Rainwater in a sunroof's side gutter has to leave through a hose, and none may run on past the outlet into the cabin. The gutter is an aluminium channel 15 mm wide and 8 mm deep with a 2 mm floor; an 11.1 mm hole is drilled on its centre line, and the channel ends 8 mm beyond the hole's centre at the roof's rear outlets, but runs on past the hole at the front ones. This part goes in from above, shuts the gutter beyond the hole and takes a hose of 10 mm bore, pushed on by hand from below, where there is 25 mm of room under the floor. It sees water, dirt and −40 to +90 °C, and 120,000 are needed a year.

One piece does both jobs: a dam across the gutter and a spigot through the floor. Moulded PA6-GF30 suits the number, the water and the heat.

The dam is 14.2 mm wide, which leaves 0.4 mm a side for the sealant that beds it, and as high as the gutter. It stands 2 to 6 mm from the hole's centre, inside the 8 mm available. The bore runs up past its wet face and still leaves about 2.4 mm of wall.

The spigot is 11 mm across at the floor and 10.6 mm near its end, so a 10 mm hose must stretch over it. A nose 2 mm long, tapering to 9.5 mm, enters the slack hose first. Below the floor 18 mm is left for grip. The bore is 7 mm at the top and 6.5 mm at the tip, drafted so that the mould's pin draws out upward.

The part in OpenSCAD (millimetres):

```openscad
// Drain. A hose spigot under a dam that shuts the gutter behind it; it is bedded in sealant.

$fn = 96;

PLAY = 0.2;
FINE_DRAFT = 0.6;
RAIL_T = 2;
GUTTER_W = 17;
GUTTER_Z = [-7, 3];
SPIGOT = [11, 7, 22];
DAM_Y = [2, 6];
SPIGOT_LEAD = [2, 9.5]; // its nose enters the slack hose: length, tip
GUTTER_FLOOR = GUTTER_Z[0] + RAIL_T;

outside = SPIGOT[0];
bore = SPIGOT[1];
length = SPIGOT[2];
lead = SPIGOT_LEAD[0];
tip = SPIGOT_LEAD[1];
draft = tan(FINE_DRAFT);
eps = 0.01;

module dam() {
    size = [GUTTER_W - RAIL_T - 4 * PLAY, DAM_Y[1] - DAM_Y[0]];
    height = GUTTER_Z[1] - GUTTER_FLOOR;
    inset = 2 * height * draft;

    translate([0, (DAM_Y[0] + DAM_Y[1]) / 2, 0])
        linear_extrude(height = height, scale = [1 - inset / size[0], 1 - inset / size[1]])
            square(size, center = true);
}

module spigot() {
    rotate_extrude()
        polygon([
            [0, 0],
            [outside / 2, 0],
            [outside / 2 - (length - lead) * draft, lead - length],
            [tip / 2, -length],
            [0, -length],
        ]);
}

// Drafted bore, wider toward the top
module hole() {
    translate([0, 0, -length - eps])
        cylinder(
            h = 2 * length + eps,
            r1 = (bore - 0.5) / 2 - eps * draft,
            r2 = (bore - 0.5) / 2 + 2 * length * draft
        );
}

difference() {
    union() {
        dam();
        spigot();
    }
    hole();
}
```
